This part hangs under the turret of a robot arm and strikes a 40 mm upright finger on the base when the turret overruns; it must absorb about 9 kJ once, hold the force near 110 kN to spare the castings, and then be replaced. Measured from the turret's axis, it bolts up to a flat ring face that ends at 346 mm radius, with six M16 threads at 298 mm radius, 10°, 16.5° and 23° to each side of its centreline; a reducer fills everything inside 260 mm, the finger's centre is at 426 mm when struck (it stands on a lever, and the part first pushes it across from the other side, by way of 463 mm) and its top is 3 mm below the ring face, and a pin head 33 mm below that face must pass underneath. Production takes 800 a year, plus spares.

The part is a fuse, so it needs ductile steel with a predictable yield. S355 plate does that cheaply, if it is picked by its certificate, and plasma cutting gives the whole outline, leaving only six holes to drill in a jig.

At 30 mm thick it clears the pin head by 3 mm and overlaps the finger by 27 mm. A foot with straight facets, between about 271 and 323 mm radius, carries the screws. From it a tongue runs out to 465 mm, past the finger when struck and just past its centre in mid-swing.

The tongue tapers from 60 mm at the foot to 30 mm at 425 mm radius. With 345 MPa yield, the least for this thickness, its full plastic moment is reached at 90 kN at the foot and about 105 kN at 380 mm radius. It therefore bends over a length instead of folding at one line, and hardening should bring the force to about 110 kN. Absorbing 9 kJ then takes some 80 mm of movement, which has to be proved by test. S355 has no upper limit on yield, though, and plate at 430 MPa would start to bend only at about 112 kN, before any hardening. So only plate certified at 345 to 380 MPa may be used, which keeps the force to about 120 kN.

The part in build123d (millimetres):

```python
"""Stop dog. The origin is on the turret's axis, the tongue points to -x, and the face at z = 30 meets the ring face."""

import math
from collections import namedtuple
from build123d import *

Facing = namedtuple("Facing", "at d inner", defaults=[0])  # a round or ring-shaped face
Flat = namedtuple("Flat", "at length width")  # a face within a rectangle
Seat = namedtuple("Seat", "at d depth")  # a bore with a lead-in
Spigot = namedtuple("Spigot", "at d depth outer")  # a journal with a lead-in, and its shoulder
Groove = namedtuple("Groove", "at d cord")  # in a face, for an O-ring of that bore and cord
Gap = namedtuple("Gap", "at length width depth")  # between the prongs of a fork
ArcSlots = namedtuple("ArcSlots", "at d width depth spans")  # round-ended, on a circle; spans: (from, to) in degrees
KeySeat = namedtuple("KeySeat", "d z length")  # in a shaft along z, on its +x side
Keyway = namedtuple("Keyway", "d z0 z1 width rise", defaults=[6, 2.8])  # in a hub; DIN 6885
Neck = namedtuple("Neck", "d z0 z1")  # a round-cornered relief in a shaft
ClipGroove = namedtuple("ClipGroove", "d z0 z1")  # in a shaft, for a circlip; DIN 471
Spline = namedtuple("Spline", "d end way length", defaults=[30])  # on the end of a shaft that points this way along z
Holes = namedtuple("Holes", "at spots d depth kind sink fine", defaults=["clear", None, None])  # sink: counterbore (d, depth); fine: pitch
Races = namedtuple("Races", "d levels ball outer", defaults=[False])  # two rows of balls, each as one bead
Teeth = namedtuple("Teeth", "count z0 z1")
WAYS = {"+X": (1, 0, 0), "-X": (-1, 0, 0), "+Y": (0, 1, 0), "-Y": (0, -1, 0), "+Z": (0, 0, 1), "-Z": (0, 0, -1)}


def on(way, x=0, y=0, z=0):
    """The plane through a point that faces along an axis."""
    return Plane((x, y, z), x_dir=(0, 0, 1) if "X" in way else (1, 0, 0), z_dir=WAYS[way])


def polar(radius, angle):
    return radius * math.cos(math.radians(angle)), radius * math.sin(math.radians(angle))


def mirrored(half):
    """A whole outline from the corners on one side of its first axis."""
    return half + [(u, -v, *rest) for u, v, *rest in reversed(half) if v]


def sleeve(outside, bore, z0, z1):
    return [(bore, z0), (outside, z0), (outside, z1), (bore, z1)]


STOCK = 4
FACE_CLEAR = 9  # what a cutter clears above a machined face
LEAD_IN = 0.6
PITCH = {4: 0.7, 5: 0.8, 6: 1, 8: 1.25, 10: 1.5, 12: 1.75, 16: 2, 20: 2.5}
CLEAR = {4: 4.5, 5: 5.5, 6: 6.6, 8: 9, 10: 11, 12: 13.5, 16: 17.5}  # ISO 273
TAP_RUN_OUT = 2.5  # pitches of drilled hole under a thread
DRILL_POINT = 0.3  # length of a 118 degree point, in diameters
KEY = 6
KEY_DEPTH = 3.5
PRESSURE_ANGLE = 20
BACKLASH = 0.08
SPLINE_MODULE = 1
SPLINE_PLAY = 0.04
SPLINE_NECK = 12
NECK_RADIUS = 1.5
GROOVES = {4: (5.2, 3.2), 2: (2.8, 1.55)}  # width and depth for each cord
STOP_SHEET = 30
DOG = mirrored([(-465, 11, 4), (-425, 15), (-322, 30, 14), polar(322, 163), (*polar(322, 153), 8),
                (*polar(274, 153), 8), polar(274, 171)])
DOG_SPOTS = [polar(298, 180 + side * a) for side in (1, -1) for a in (10, 16.5, 23)]
DOG_HOLES = Holes(on("-Z"), DOG_SPOTS, CLEAR[16], STOP_SHEET)


def spline_neck(spline):
    d, end, way, length = spline
    return Neck(d - 4.7 * SPLINE_MODULE, *sorted(end - way * z for z in (length, length + SPLINE_NECK)))


def spline_teeth(spline):
    d, end, way, length = spline
    return Teeth(d // SPLINE_MODULE - 2, *sorted((end, end - way * length)))


def outline(corners, at=Plane.XY):
    """A sketch through corners (u, v) or (u, v, radius)."""
    points = [c[:2] for c in corners]
    if sum(a[0] * b[1] - a[1] * b[0] for a, b in zip(points, points[1:] + points[:1])) < 0:
        points.reverse()
    with BuildSketch(at, mode=Mode.PRIVATE) as sketch:
        Polygon(*points, align=None)
        for u, v, radius in (c for c in corners if len(c) == 3):
            fillet(sketch.vertices().sort_by_distance((u, v, 0))[0], radius)
    return sketch.sketch


def turned(profile, at=Plane.XY, mode=Mode.ADD, arc=360):
    """Revolves a profile of (diameter, z) about the plane's z axis."""
    section = Plane(at.origin, x_dir=at.x_dir, z_dir=-at.y_dir)
    return revolve(outline([(d / 2, *rest) for d, *rest in profile], section), Axis(at.origin, at.z_dir), arc, mode=mode)


def prism(corners, z0, z1, at=Plane.XY, mode=Mode.ADD):
    extrude(outline(corners, at.offset(z0)), z1 - z0, dir=at.z_dir, mode=mode)


def pitch_of(holes):
    return holes.fine or PITCH[holes.d]


def hole_profile(holes):
    d, depth = holes.d, holes.depth
    top = [(0, STOCK), (d, STOCK)]
    if holes.sink:
        wide, deep = holes.sink
        top = [(0, STOCK), (wide, STOCK), (wide, -deep), (d, -deep)]
    if holes.kind == "tap":
        core, floor = round(d - pitch_of(holes), 1), depth + TAP_RUN_OUT * pitch_of(holes)
        return top + [(d, -depth), (core, -depth), (core, -floor), (0, -floor)]
    floor = depth if holes.kind in ("ream", "bore") else depth + 1
    return top + [(d, -floor), (0, -floor - DRILL_POINT * d * (holes.kind == "pointed"))]


def machine(*groups):
    """Cuts lists of machined features from the part being built."""
    for cut in (cut for group in groups for cut in group):
        match cut:
            case Facing(at, d, inner):
                turned(sleeve(d, inner, 0, FACE_CLEAR), at, Mode.SUBTRACT)
            case Flat(at, length, width):
                with Locations(at.offset(FACE_CLEAR / 2)):
                    Box(length, width, FACE_CLEAR, mode=Mode.SUBTRACT)
            case Seat(at, d, depth):
                mouth = d + 2 * LEAD_IN
                turned([(0, 1), (mouth, 1), (mouth, 0), (d, -LEAD_IN), (d, -depth), (0, -depth)], at, Mode.SUBTRACT)
            case Spigot(at, d, depth, outer):
                tip = d - 2 * LEAD_IN
                turned([(tip, 1), (tip, 0), (d, -LEAD_IN), (d, -depth), (outer, -depth), (outer, 1)], at, Mode.SUBTRACT)
            case Groove(at, d, cord):
                width, depth = GROOVES[cord]
                turned(sleeve(d + 2 * width, d, -depth, 1), at, Mode.SUBTRACT)
            case Gap(at, length, width, depth):
                with Locations(at.offset(-depth / 2)):
                    Box(length, width, depth, mode=Mode.SUBTRACT)
            case ArcSlots(at, d, width, depth, spans):
                with BuildSketch(at, mode=Mode.PRIVATE) as slots:
                    for start, end in spans:
                        SlotArc(Edge.make_circle(d / 2, start_angle=start, end_angle=end), width)
                extrude(slots.sketch, depth, dir=-at.z_dir, mode=Mode.SUBTRACT)
            case KeySeat(d, z, length):
                with BuildSketch(on("+X", d / 2 - KEY_DEPTH, 0, z), mode=Mode.PRIVATE) as slot:
                    SlotOverall(length, KEY)
                extrude(slot.sketch, KEY_DEPTH, mode=Mode.SUBTRACT)
            case Keyway(d, z0, z1, width, rise):
                prism(mirrored([(0, width / 2), (d / 2 + rise, width / 2)]), z0, z1, mode=Mode.SUBTRACT)
            case Neck(d, z0, z1):
                turned([(d, z0, NECK_RADIUS), (d + 8, z0), (d + 8, z1), (d, z1, NECK_RADIUS)], mode=Mode.SUBTRACT)
            case ClipGroove(d, z0, z1):
                turned(sleeve(d + 8, d, z0, z1), mode=Mode.SUBTRACT)
            case Spline():
                machine([spline_neck(cut)])
                count, z0, z1 = spline_teeth(cut)
                add(tooth_gaps(Teeth(count, z0 - NECK_RADIUS, z1 + NECK_RADIUS), SPLINE_MODULE, SPLINE_PLAY), mode=Mode.SUBTRACT)
            case Races(d, levels, ball, outer):
                with Locations(*[(0, 0, z) for z in levels]):
                    Torus(d / 2, ball / 2 + 0.03 * outer, mode=Mode.SUBTRACT if outer else Mode.ADD)
            case Holes():
                drill = turned(hole_profile(cut), mode=Mode.PRIVATE)
                with Locations(cut.at), Locations(*cut.spots):
                    add(drill, mode=Mode.SUBTRACT)


def half_tooth(count, module, radius, backlash=BACKLASH):
    """Half the angle, in degrees, that an involute tooth takes up at a radius."""
    pitch_radius, pressure = module * count / 2, math.radians(PRESSURE_ANGLE)
    there = math.acos(min(1, pitch_radius * math.cos(pressure) / radius))
    return math.degrees((math.pi * module / 2 - backlash) / (2 * pitch_radius) + math.tan(pressure) - pressure - math.tan(there) + there)


def tooth_gaps(teeth, module, backlash):
    pitch_radius = module * teeth.count / 2
    root, tip = pitch_radius - 1.25 * module, pitch_radius + 1.1 * module
    start = max(root, pitch_radius * math.cos(math.radians(PRESSURE_ANGLE)))
    foot, *flank = [polar(r, 180 / teeth.count - half_tooth(teeth.count, module, r, backlash)) for r in (root, start, pitch_radius, tip)]
    with BuildPart(mode=Mode.PRIVATE) as gaps:
        with BuildSketch(Plane.XY.offset(teeth.z0)):
            with PolarLocations(0, teeth.count, 180 / teeth.count):
                add(tooth_gap([foot], flank))
        extrude(amount=teeth.z1 - teeth.z0, dir=(0, 0, 1))
    return gaps.part


def tooth_gap(floor, flank, at=Plane.XY):
    """The gap between two teeth, from the corners of its floor and an odd number of points on one flank."""
    with BuildSketch(at, mode=Mode.PRIVATE) as gap:
        with BuildLine():
            Polyline(*dict.fromkeys([(floor[0][0], 0), *floor, flank[0]]))
            for k in range(0, len(flank) - 1, 2):
                ThreePointArc(*flank[k:k + 3])
            Line(flank[-1], (flank[-1][0], 0))
            mirror(about=Plane.XZ)
        make_face()
    return gap.sketch


with BuildPart() as dog:
    prism(DOG, 0, STOP_SHEET)
    machine([DOG_HOLES])

result = dog.part
```
